The landing gear of a spraying drone is made of 20 mm aluminium tubes with 1.5 mm walls. At ten places, one tube ends square against the side of another. A two-piece clamp joins them; design the piece.

1. The clamp holds both tubes against sliding and turning.
2. Both tubes may have cross holes of 4.5 mm, square to the plane of the joint: one where the axes cross, and one in the ending tube, 24 mm from the through tube's axis.
3. The ending tube may be pulled out with 160 N in a hard landing. Push passes directly from tube to tube.
4. Along the through tube there is room for 25 mm either side.
5. A depot must be able to replace one tube with a screwdriver.
6. It meets mud, pesticide and sun.

With two pieces a joint, that makes 10,000 a year.

Ten thousand a year from one cavity shape is good work for a mould, so both halves should be the same piece. I mould it in glass-filled nylon, parted on its split face, with all holes cored.

Each half wraps the tubes with a 3 mm wall, 21 mm either way along the through tube and 34 mm along the other. The halves stop 0.8 mm apart, so the screws squeeze the tubes and not each other.

Friction alone could slip when wet. Two pegs, 3 mm long, pass through the tube walls and lock both tubes. A pull of 160 N on two pegs of about 14 mm² each is 6 MPa of shear.

In the corners beside the ending tube stand two bosses, one with a 3.9 mm clear hole and one, taller, with a 2.8 mm pilot. When the second half is turned over, clear meets pilot, and two 3.5 mm thread-forming screws close the joint.

The model, in build123d:

```python
"""Tee half."""

import math
from build123d import *

TAPPING_PILOT, TAPPING_CLEAR = 2.8, 3.9  # for 3.5 mm thread-forming screws
DRAFT = 1
LEG_D = 20
TEE_WALL, TEE_HALF, TEE_BRANCH, TEE_SCREW, TEE_GAP, TEE_LOW, TEE_HIGH = 3, 21, 34, 16.8, 0.8, 5, 8.5
PEG_D = 4.4
PEG_L = 3
PEG_BRANCH = 24
UP = (Align.CENTER, Align.CENTER, Align.MIN)
DOWN = (Align.CENTER, Align.CENTER, Align.MAX)
ALONG_X, ALONG_Y = (0, 90, 0), (-90, 0, 0)


def rounded(corners, inset=0, plane=Plane.XY):
    """A face from anticlockwise corners (x, y, radius), with every side moved inward by inset."""
    points, radii = [], []
    for a, b, c in zip(corners[-1:] + corners[:-1], corners, corners[1:] + corners[:1]):
        u, v = (Vector(b[0] - a[0], b[1] - a[1]).normalized(), Vector(c[0] - b[0], c[1] - b[1]).normalized())
        points.append(Vector(b[0], b[1]) + Vector(-u.Y - v.Y, u.X + v.X) * (inset / (1 + u.dot(v))))
        radii.append(b[2] and max(b[2] - math.copysign(1, u.cross(v).Z) * inset, 0.8))
    arcs = []
    for a, b, c, r in zip(points[-1:] + points[:-1], points, points[1:] + points[:1], radii):
        u, v = (a - b).normalized(), (c - b).normalized()
        half = math.acos(u.dot(v)) / 2
        arcs.append((b + u * (r / math.tan(half)), b + (u + v).normalized() * (r / math.sin(half) - r), b + v * (r / math.tan(half))))
    edges = []
    for arc, following, r in zip(arcs, arcs[1:] + arcs[:1], radii):
        edges += ([Edge.make_three_point_arc(*arc)] if r else []) + [Edge.make_line(arc[2], following[0])]
    return plane * Face(Wire(edges))


def box_corners(x0, x1, y0, y1, r):
    return [(x0, y0, r), (x1, y0, r), (x1, y1, r), (x0, y1, r)]


def tee_skin():
    """Half a tee as a solid: the through tube along x, the branch toward +y."""
    r, low = LEG_D / 2 + TEE_WALL, Plane.XY.offset(TEE_GAP / 2)
    with BuildPart() as tee:
        Cylinder(r, 2 * TEE_HALF + 4, rotation=ALONG_X)
        with Locations(Location((0, 0, 0), ALONG_Y)):
            Cylinder(r - 0.1, TEE_BRANCH + 2, align=UP)
        extrude(rounded(box_corners(-TEE_HALF, TEE_HALF, -r - 2, TEE_BRANCH, 0), 0, low), r + 1, taper=DRAFT, mode=Mode.INTERSECT)
        for s, top in ((1, TEE_LOW), (-1, TEE_LOW)):
            extrude(rounded(box_corners(*sorted((s * 7, s * (TEE_HALF - 0.3))), 7, TEE_SCREW + 4.2, 3.5), 0, low), top - TEE_GAP / 2, taper=DRAFT)
        with Locations((-TEE_SCREW, TEE_SCREW, TEE_LOW)):
            Cone(3.4, 3.25, TEE_HIGH - TEE_LOW, align=UP)
    return tee.part


with BuildPart() as tee:
    add(tee_skin())
    Cylinder(LEG_D / 2, 4 * TEE_HALF, rotation=ALONG_X, mode=Mode.SUBTRACT)
    with Locations(Location((0, 0, 0), ALONG_Y)):
        Cylinder(LEG_D / 2, 2 * TEE_BRANCH, align=UP, mode=Mode.SUBTRACT)
    for s, d in ((1, TAPPING_CLEAR), (-1, TAPPING_PILOT)):
        with Locations((s * TEE_SCREW, TEE_SCREW)):
            Cylinder(d / 2, TEE_HIGH, align=UP, mode=Mode.SUBTRACT)
    with Locations([(0, y, LEG_D / 2 + 0.5) for y in (0, PEG_BRANCH)]):
        Cone(PEG_D / 2 - 0.1, PEG_D / 2, PEG_L + 0.5, align=DOWN)

result = tee.part
```
